Please design the side plate of a tilting camera cradle, two to a quadcopter. Positions are (forward, up) from the pivot, in mm, with the cradle level.

Three 4.5 mm rods tapped M3 join the two plates: the pivot at (0, 0) and the camera bars at (11, 3.3) and (29, 3.3). A thumb screw stays fixed in the frame at (40.5, 0). It has an M3 shank and a 6 mm shoulder, and squeezes the plate with 330 N against a 9 mm washer. The cradle turns from level to 50 degrees nose up and must stop at both ends. The pilot reads the angle against a mark on the frame, 49 mm ahead of the pivot and 1 mm below it.

The pair holds 0.9 N m at full thrust, and a hard stop pulls each plate forward with 74 N. When level, stay within 17 mm above the pivot. 600 a year, outdoors.

The plate swings past a fixed screw, so it needs an arc slot centred on the pivot. The slot is 3.2 mm wide at 40.5 mm radius and spans 50 degrees, and its ends are the stops. It runs down from the level position, because the screw moves down the plate as the nose rises.

I rout it from 3 mm phenolic laminate. The band round the slot is 14.5 mm wide, which leaves at least 5 mm on each side. The rim lies at 47.75 mm, just inside the frame's mark, and has a notch 0.6 mm deep every 10 degrees. The mark sits 1 mm lower than the pivot and 49 mm ahead, so the notches start atan(1/49) = 1.2 degrees down the rim. Started level with the pivot, the scale would read 1.2 degrees high. The last notch falls on the band's rounded end, where it is 0.55 mm deep.

The screw's shoulder bears on only 10 mm² beside the slot. 330 N gives 33 MPa there, which the laminate stands easily flatwise. Three 3.2 mm holes take the rods' screws. The top edge stays 9 mm above the pivot.

The part in CadQuery (millimetres):

```python
"""Cradle plate, level, about the pivot: forward is -x and up is y. Names in _Y and _Z are places in the frame, whose y points to the rear and z up."""

import math
import cadquery as cq

PLATE_T = 3
M3_CLEAR = 3.2
PIVOT_Y, PIVOT_Z = -25.5, 72.5
CLAMP_R = 40.5
TILT = 50
CRADLE_BAND = 14.5
CRADLE_TOP_Z, CRADLE_BAR_Z = 81.5, 69.5
CRADLE_HEEL = [(-2, CRADLE_TOP_Z - PIVOT_Z, 1.5), (9.5, -2.5, 3), (6.5, -7, 3), (-5, -7, 6), (-11, CRADLE_BAR_Z - PIVOT_Z, 6)]  # about the pivot
ARC_SLOT_W = 3.2
TICK_STEP, TICK_R, TICK_DEPTH = 10, 1.1, 0.6
INDEX_Y, INDEX_Z = -74.5, 71.5  # the mark that the tilt scale is read against
CAMERA_ROD_Y, CAMERA_ROD_Z, CAMERA_ROD_PITCH = -36.5, 75.8, 18
CAMERA_RODS = [(CAMERA_ROD_Y - k * CAMERA_ROD_PITCH, CAMERA_ROD_Z) for k in (0, 1)]


def polar(r, angle, x=0, y=0):
    return x + r * math.cos(math.radians(angle)), y + r * math.sin(math.radians(angle))


def outline(corners):
    """A plate through corners (x, y, radius), each rounded by its radius."""
    body = cq.Workplane("XY").polyline([c[:2] for c in corners]).close().extrude(PLATE_T)
    for x, y, radius in corners:
        if radius:
            body = body.edges(cq.selectors.NearestToPointSelector((x, y, PLATE_T / 2))).fillet(radius)
    return body


outer, inner = CLAMP_R + CRADLE_BAND / 2, CLAMP_R - CRADLE_BAND / 2
top, bar = CRADLE_TOP_Z - PIVOT_Z, CRADLE_BAR_Z - PIVOT_Z
index_angle = math.degrees(math.atan2(PIVOT_Z - INDEX_Z, PIVOT_Y - INDEX_Y))  # the mark lies so far below the pivot's level
start, middle, end = 180, 180 + TILT / 2, 180 + TILT

band = (
    cq.Workplane("XY")
    .moveTo(-outer, 0)
    .threePointArc(polar(outer, middle), polar(outer, end))
    .threePointArc(polar(CRADLE_BAND / 2, end + 90, *polar(CLAMP_R, end)), polar(inner, end))
    .threePointArc(polar(inner, middle), (-inner, 0))
    .close()
    .extrude(PLATE_T)
)

slot_outer, slot_inner = CLAMP_R + ARC_SLOT_W / 2, CLAMP_R - ARC_SLOT_W / 2
slot = (
    cq.Workplane("XY")
    .moveTo(-slot_outer, 0)
    .threePointArc(polar(slot_outer, middle), polar(slot_outer, end))
    .threePointArc(polar(ARC_SLOT_W / 2, end + 90, *polar(CLAMP_R, end)), polar(slot_inner, end))
    .threePointArc(polar(slot_inner, middle), (-slot_inner, 0))
    .threePointArc((-CLAMP_R, ARC_SLOT_W / 2), (-slot_outer, 0))
    .close()
    .extrude(PLATE_T)
)

# the tilt scale
ticks = (
    cq.Workplane("XY")
    .pushPoints([polar(outer + TICK_R - TICK_DEPTH, start + index_angle + a) for a in range(0, TILT + 1, TICK_STEP)])
    .circle(TICK_R)
    .extrude(PLATE_T)
)

holes = (
    cq.Workplane("XY")
    .pushPoints([(0, 0), *[(y - PIVOT_Y, z - PIVOT_Z) for y, z in CAMERA_RODS]])
    .circle(M3_CLEAR / 2)
    .extrude(PLATE_T)
)

plate = (
    outline([(-outer, 0, 0), (-outer, top, 7), *CRADLE_HEEL, (-CLAMP_R, bar, 0), (-CLAMP_R, 0, 0)])
    .union(band)
    .edges("|Z")
    .edges(cq.selectors.NearestToPointSelector((-inner, bar, PLATE_T / 2)))
    .fillet(2)
    .cut(slot)
    .cut(ticks)
    .cut(holes)
)

result = plate
```
